A 3 kg battery pack slides sideways onto a wheelchair's electronics box, and this piece guides and holds it. Heights are from the box's top, lengths from the pack's middle, positive in the direction it slides on. The pack's underside runs at 8 mm. It has four hooks, at −125 and 90 mm on both sides: their shanks pass 22.3 mm from the centreline, and their lips reach in to 14.7 mm with tops at 4.2 mm. M4 countersunk screws at −125, −10 and 95 mm hold the rail, over round supports 18 mm across that are cut to suit. An electrical contact block begins at 137 mm. Users push the pack on slightly askew, and bumps may pull at it with 60 N. Make 200 a year.

The hooks need an edge to run under, and a flat strip on supports gives one on both sides without any milling. I cut it by laser from 3.42 mm 6061, 44 mm wide, from −160 to 130 mm. With its top at 8 mm the underside lies at 4.58 mm, which leaves the lips 0.38 mm; the shanks have 0.3 mm at each edge.

A pack that arrives askew would catch on square corners, so the first 24 mm taper to 32 mm wide and lead the hooks on.

Between the screws I cut slots 22 mm wide to save weight. If all 60 N pulls midway along the 115 mm span, the remaining 22 mm of metal sees 1.7 N m, or 40 MPa. The holes are countersunk so that the heads lie flush with the sliding face.

The part in OpenSCAD (millimetres):

```openscad
/* Battery rail. A strip on three spacers. Z = 0 is the strip's middle, 6.29 above the box's top; Y runs as the pack slides on. Its nose is tapered, so that the hooks of a pack that slews are led onto it. */

$fn = 96;
eps = 0.01;

CLEAR = 4.5;  // clearance hole for M4
SINK = 9;  // countersink for ISO 10642, M4
RAIL_SCREWS = [-125, -10, 95];

RAIL_FROM = -160;
RAIL_TO = 130;
RAIL_HALF = 22;
RAIL_T = 3.42;
RAIL_NOSE = [6, 24];

edge = [
    [RAIL_HALF - RAIL_NOSE[0], RAIL_FROM, 4],
    [RAIL_HALF, RAIL_FROM + RAIL_NOSE[1], 20],
    [RAIL_HALF, RAIL_TO, 3]
];

function heading(p, q) = atan2(q[1] - p[1], q[0] - p[0]);

// The arc that rounds corner p, between its neighbours before and after.
function round_corner(before, p, after) =
    let (
        r = p[2],
        start = heading(before, p),
        turn = (heading(p, after) - start + 360) % 360,
        reach = r * tan(turn / 2),
        cx = p[0] - reach * cos(start) - r * sin(start),
        cy = p[1] - reach * sin(start) + r * cos(start),
        steps = ceil(turn * $fn / 360)
    )
    [for (i = [0:steps])
        let (a = start - 90 + turn * i / steps)
        [cx + r * cos(a), cy + r * sin(a)]];

// A convex face through corners [x, y, radius], counterclockwise.
module outline(corners) {
    n = len(corners);
    polygon([for (k = [0:n - 1])
        each round_corner(corners[(k + n - 1) % n], corners[k], corners[(k + 1) % n])]);
}

// A slot along Y whose tips lie at a and b.
module slot(a, b, width) {
    hull()
        for (y = [a + width / 2, b - width / 2])
            translate([0, y]) circle(d = width);
}

// A 90 degree countersink, down from the origin.
module cone(d) {
    translate([0, 0, -d / 2])
        cylinder(h = d / 2 + eps, r1 = 0, r2 = d / 2 + eps);
}

difference() {
    linear_extrude(height = RAIL_T, center = true)
        difference() {
            outline(concat(edge, [for (i = [2:-1:0]) [-edge[i][0], edge[i][1], edge[i][2]]]));
            for (k = [0:len(RAIL_SCREWS) - 2])
                slot(RAIL_SCREWS[k] + 14, RAIL_SCREWS[k + 1] - 14, 22);
            for (y = RAIL_SCREWS)
                translate([0, y]) circle(d = CLEAR);
        }
    for (y = RAIL_SCREWS)
        translate([0, y, RAIL_T / 2]) cone(SINK);
}
```
